- The last shaft in a robot wrist: it turns the input of the reducer that twists the spray gun.
- Datum: the point where its axis crosses that of the driving bevel gear.
- Its own bevel gear: bore 10, front face at 6.5 mm, cross hole for a 3 mm pin at 14.5 mm.
- Two ball bearings, 10 × 26 × 8, at 31 to 39 mm and 49 to 57 mm. Their outer rings are shut in by the wrist's body; the shaft must keep the inner rings apart.
- Reducer input: bore 10, from 59 to 83.6 mm, cross hole for a 3 mm pin at 63.5 mm. It can carry no side load from the shaft.
- About 0.5 N·m peak at some 4,200 rpm, in grease.
- 400 a year.

Torque doesn't size this shaft. At 0.5 N·m, a 10 mm bar sees 16 × 0.5/(π × 0.01³), about 2.5 MPa, and a few times that at the pin holes. Its bore-10 neighbours set the diameter, and running true at 4,200 rpm sets the quality.

A collar of Ø12.5, 10 mm long, lies between the bearings and spaces their inner rings. With the outer rings shut in, it also fixes the shaft lengthwise. These bearings ask for a flat face of at least Ø12. Chamfers of 0.5 mm would leave each ring only Ø11.5, so all the shaft's chamfers are 0.2 mm, which gives Ø12.1. The seats are ground to 10.01 mm, so the inner rings sit tight and don't creep. If both ends kept that size all the way out, the rings would have to be pressed over some 24 mm of shaft before they reached their seats, and the bore-10 gear and input would meet up to 0.01 mm of interference. So the shaft is 9.99 mm at most from 6.5 to 30 mm and from 58 to 80 mm: the rings slide as far as their seats, and gear and input slide on. Both bearings stand between gear and reducer, which keeps the gear's side force off the reducer's input.

The shaft runs from 6.5 mm, level with the gear's face, to 80 mm, inside the reducer's input. Two 3 mm cross holes take spring pins, which need no keyways and fix gear and input lengthwise as well.

It is turned at both ends from 42CrMo4 bar, cross-drilled and ground.

CAD program (build123d, mm):

```python
"""Tool shaft. The origin is the brief's datum; z runs from the reducer toward the gear, so the brief's distances are negative here."""

import math
from typing import NamedTuple
from build123d import *

STOCK = 3  # for castings only; this shaft, turned from bar, has none
LEAD_IN = 0.5
PITCH = {3: 0.5, 4: 0.7, 5: 0.8, 6: 1, 8: 1.25, 10: 1.5, 12: 1.75, 16: 2, 20: 1.5}
UP = (Align.CENTER, Align.CENTER, Align.MIN)
CUT = Mode.SUBTRACT
CENTRE = [(0, 0)]


def polar(r, angle):
    return r * math.cos(math.radians(angle)), r * math.sin(math.radians(angle))


def level(z, way=1, x=0, y=0):
    """A plane across Z that looks up or down; its own y stays the piece's y."""
    return Plane((x, y, z), (way, 0, 0), (0, 0, way))


def front(y, way=-1, x=0, z=0):
    """A plane across Y; its own y is the piece's z."""
    return Plane((x, y, z), (-way, 0, 0), (0, way, 0))


def outline(circles, plane=Plane.XY, inset=0):
    """The face inside a belt of tangents and arcs laid round the circles."""
    circles = [(x, y, r - inset) for x, y, r in circles]
    if len(circles) == 1:
        x, y, r = circles[0]
        return plane * Face(Wire.make_circle(r, Plane((x, y, 0))))
    pairs = list(zip(circles, circles[1:] + circles[:1]))
    ways = [math.degrees(math.atan2(b[1] - a[1], b[0] - a[0]) - math.acos((a[2] - b[2]) / math.dist(a[:2], b[:2]))) for a, b in pairs]
    rim = lambda c, angle: Vector(*c[:2]) + Vector(*polar(c[2], angle))
    edges = []
    for k, (a, b) in enumerate(pairs):
        if a[2]:
            wrap = (ways[k] - ways[k - 1]) % math.copysign(360, a[2])
            edges.append(Edge.make_three_point_arc(*(rim(a, ways[k - 1] + wrap * t) for t in (0, 0.5, 1))))
        edges.append(Edge.make_line(rim(a, ways[k]), rim(b, ways[k])))
    return plane * Face(Wire(edges))


def pad(circles, plane, height, inset=0, mode=Mode.ADD):
    extrude(outline(circles, plane, inset), height, dir=plane.z_dir, mode=mode)


def turned(profile, plane=Plane.XY, mode=Mode.ADD):
    """A revolve of (diameter, z) points about the plane's normal."""
    section = Face(Wire.make_polygon([(d / 2, 0, z) for d, z in profile]))
    revolve(plane * section, Axis(plane.origin, plane.z_dir), mode=mode)


def barrel(d, z0, z1, plane=Plane.XY, mode=Mode.ADD):
    turned([(0, z0), (d, z0), (d, z1), (0, z1)], plane, mode)


class Land(NamedTuple):
    """A milled face inside an outline, as a band of this width."""
    face: Plane
    circles: list
    width: float = 30
    height: float = STOCK + 2


class Seat(NamedTuple):
    """A bored recess, with a lead-in if it is a fit."""
    face: Plane
    d: float
    depth: float
    fit: bool = False


class Countersink(NamedTuple):
    """A lead-in of 30 degrees at the mouth of a bore that an O-ring enters."""
    face: Plane
    d: float
    depth: float

    @property
    def mouth(self):
        return self.d + 2 * self.depth * math.tan(math.radians(30))


class Undercut(NamedTuple):
    """A ring milled round a neck, or in the wall of a bore, below the face."""
    face: Plane
    d: float
    outside: float
    width: float
    in_bore: bool = False


class Groove(NamedTuple):
    """The track of an end mill along a closed path."""
    face: Plane
    path: Wire
    width: float
    depth: float


def band(path, width):
    return Face(path.offset_2d(width / 2), [path.offset_2d(-width / 2)])


class Slot(NamedTuple):
    """The track of an end mill between two spots."""
    face: Plane
    spots: list
    d: float
    depth: float


class Holes(NamedTuple):
    """Holes of one kind: "drill", "flat" (spot face, counterbore), "ream", "tap" (blind) or "nut" (tapped through)."""
    face: Plane
    spots: list
    d: float
    depth: float
    kind: str = "drill"

    def places(self, rise=0):
        return [self.face.location * Pos(x, y, rise) for x, y in self.spots]


def pilot(holes):
    """Diameter and depth of the drill under a thread."""
    return round(holes.d - PITCH[holes.d] + 0.01, 1), holes.depth + 3 * PITCH[holes.d]


def machine(cuts):
    """Takes lands, seats, grooves, slots and holes out of the piece being built."""
    for cut in cuts:
        if isinstance(cut, Land):
            pad(cut.circles, cut.face, cut.height, -3, CUT)
        elif isinstance(cut, Seat):
            mouth = [(cut.d, -LEAD_IN), (cut.d + 2 * LEAD_IN, 0), (0, 0)] if cut.fit else [(cut.d, 0), (0, 0)]
            turned([(0, -cut.depth), (cut.d, -cut.depth), *mouth], cut.face, CUT)
        elif isinstance(cut, Countersink):
            turned([(0, -cut.depth), (cut.d, -cut.depth), (cut.mouth, 0), (0, 0)], cut.face, CUT)
        elif isinstance(cut, Undercut):
            turned([(cut.d, 0), (cut.outside, 0), (cut.outside, -cut.width), (cut.d, -cut.width)], cut.face, CUT)
        elif isinstance(cut, Groove):
            extrude(cut.face * band(cut.path, cut.width), cut.depth, dir=-cut.face.z_dir, mode=CUT)
        elif isinstance(cut, Slot):
            pad([(x, y, cut.d / 2) for x, y in cut.spots], cut.face, -cut.depth, mode=CUT)
        else:
            floor = [(0, -cut.depth)]
            if cut.kind == "tap":
                d, depth = pilot(cut)
                floor = [(0, -depth - 0.18 * d), (d, -depth), (d, -cut.depth)]
            with BuildPart(mode=Mode.PRIVATE) as tool:
                turned([*floor, (cut.d, -cut.depth), (cut.d, 0), (0, 0)])
            add([place * tool.part for place in cut.places()], mode=CUT)


TWIST_SEAT = -68


def stepped(z, *steps, inside=False, edge=LEAD_IN):
    """(diameter, z) points of a stepped shaft or bore from z upward; each step is (diameter, to z). Every outer corner has a lead-in."""
    way, points = -1 if inside else 1, []
    sizes = [-way * math.inf, *(d for d, _ in steps), -way * math.inf]
    for before, (d, top), after in zip(sizes, steps, sizes[2:]):
        eased = d - way * 2 * edge
        points += [(eased, z), (d, z + edge)] if way * (d - before) > 2 * edge else [(d, z)]
        points += [(d, top - edge), (eased, top)] if way * (d - after) > 2 * edge else [(d, top)]
        z = top
    return points


class Teeth(NamedTuple):
    module: float
    count: int
    low: float
    high: float
    backlash: float = 0.06

    @property
    def tip(self):
        return self.module * (self.count + 2)


class Turning(NamedTuple):
    """A turned piece, with the holes, teeth and keyway (width, depth from the axis, from, to) that follow, and grooves for circlips and O-rings (diameter, from, to), outside and in the bore."""
    outer: list
    bore: list = []
    holes: list = []
    teeth: Teeth = None
    keyway: tuple = None
    grooves: list = []
    bore_grooves: list = []


def half_tooth(module, count, radius, backlash):
    """Half the angle of a 20 degree involute tooth at this radius."""
    involute = lambda a: math.tan(a) - a
    pitch_r = module * count / 2
    base_r = pitch_r * math.cos(math.radians(20))
    return math.degrees((math.pi * module / 2 - backlash) / (2 * pitch_r) + involute(math.radians(20)) - involute(math.acos(min(1, base_r / radius))))


def gear_outline(teeth):
    m, count = teeth.module, teeth.count
    root, tip = m * (count / 2 - 1.25), teeth.tip / 2 + 0.05
    foot = max(root + 0.1, m * count / 2 * math.cos(math.radians(20)))
    edges = []
    for k in range(count):
        at = lambda r, way, n=k: polar(r, 360 * n / count + way * half_tooth(m, count, r, teeth.backlash))
        for way in (-1, 1):
            edges += [Edge.make_line(at(root, way), at(foot, way)), Edge.make_three_point_arc(at(foot, way), at((foot + tip) / 2, way), at(tip, way))]
        edges += [Edge.make_line(at(tip, -1), at(tip, 1)), Edge.make_line(at(root, 1), at(root, -1, k + 1))]
    return Wire(edges)


def cross_hole(d, z):
    """For a spring pin, along y."""
    return Holes(front(-d / 2, z=z), CENTRE, PIN_D, d)


SHAFT_D = 10
PIN_D = 3
TIGHT = 0.01
MITRE_FRONT = 6.5
MITRE_PIN = 14.5
TWIST_PIN_Z = -63.5
COLLAR_LOW, COLLAR_HIGH = -49, -39  # between the tool shaft's bearings
COLLAR_EDGE = 0.2  # leaves the inner rings a flat face of 12.1; they ask for 12
SEAT_LOW, SEAT_HIGH = -58, -30  # outer ends of the ground seats, 1 beyond the bearings
LOOSE = 0.01  # comes off the shaft outside the seats, at least, so that bearings, gear and reducer input slide on


def pinned_shaft(low, steps, pins, grooves=(), edge=LEAD_IN):
    return Turning(stepped(low, *steps, edge=edge), [], [cross_hole(SHAFT_D + 1, z) for z in pins], grooves=list(grooves))


JOURNAL, SLIDING = SHAFT_D + TIGHT, SHAFT_D - LOOSE
TOOL_SHAFT = pinned_shaft(TWIST_SEAT - 12, [(SLIDING, SEAT_LOW), (JOURNAL, COLLAR_LOW), (12.5, COLLAR_HIGH), (JOURNAL, SEAT_HIGH), (SLIDING, -MITRE_FRONT)],
                          [-MITRE_PIN, TWIST_PIN_Z], edge=COLLAR_EDGE)
piece = TOOL_SHAFT

with BuildPart() as part:
    turned([(0, piece.outer[0][1]), *piece.outer, (0, piece.outer[-1][1])])
    if piece.bore:
        turned([(0, piece.bore[0][1]), *piece.bore, (0, piece.bore[-1][1])], mode=CUT)
    if piece.teeth:
        gaps = Face(Wire.make_circle(piece.teeth.tip / 2 + 1), [gear_outline(piece.teeth)])
        extrude(level(piece.teeth.low) * gaps, piece.teeth.high - piece.teeth.low, dir=(0, 0, 1), mode=CUT)
    if piece.keyway:
        width, depth, low, high = piece.keyway
        with Locations((depth / 2, 0, low)):
            Box(depth, width, high - low, align=UP, mode=CUT)
    for d, low, high in piece.grooves:
        turned([(d, low), (d + 4, low), (d + 4, high), (d, high)], mode=CUT)
    for groove in piece.bore_grooves:
        barrel(*groove, mode=CUT)
    machine(piece.holes)

result = part.part
```
